Cables pass from the cabinet of a benchtop liquid filling machine up into its two hollow columns, and this piece must stop liquid spilled on the deck from following them down; 300 are needed a year, two to a machine. The deck is 1.5 mm sheet of stainless steel 304, ringed by a guard that stands 65 mm above its upper face, and a flat plate lies against its underside, so nothing may hang below the sheet. Above the deck the piece stands in the middle of a shaft of 21 x 31 mm that is 337 mm high; up to three cables of 5 mm and five of 3 mm run through it, and the liquids are watery reagents, oils and serums.

The piece is a dam round the cables, so its rim has to be higher than the guard: then a flood runs off over the guard first. I saw it 70 mm long and set it flush with the deck's underside, which puts the rim 68.5 mm above the deck, 3.5 over the guard.

Rectangular tube of 20 x 30 mm leaves 0.5 mm all round in the shaft. With a 1.5 mm wall the bore is 17 x 27 mm, about 459 mm². The cables fill 3 x 19.6 + 5 x 7.1 = 94 mm² of it, a fifth, so they can be threaded one after another. But they are pulled over the sawn rim, where a sharp edge can cut their sheaths, so its inner edge is rounded by 0.5 mm before the pipe is welded in. The outer 1 mm of the wall keeps its full height, so the dam is no lower for it.

It is 304 with a wall as thick as the deck sheet, so both melt evenly when it is welded in all round. The weld is run from below and ground flush: a bead above the deck would not fit in the 0.5 mm round the pipe, and one left standing below would hold off the plate. A sawn tube needs no folding and has no seam of ours to leak.

The part in CadQuery (millimetres):

```python
"""Standpipe. Welded tight in the deck, inside a column; the cables pass over its rim, which stands higher than the guard."""

import cadquery as cq

THIN = 1.5
STANDPIPE = (20, 30)
STANDPIPE_H = 70
RIM_ROUND = 0.5  # spares the cables' sheaths


def rounded(w, h, r):
    return cq.Workplane("XY").rect(w, h).extrude(STANDPIPE_H).edges("|Z").fillet(r)


pipe = rounded(*STANDPIPE, 2 * THIN).cut(rounded(*[side - 2 * THIN for side in STANDPIPE], THIN))
rim = pipe.faces(">Z").val().innerWires()[0]
pipe = pipe.newObject(rim.Edges()).fillet(RIM_ROUND)

result = pipe
```
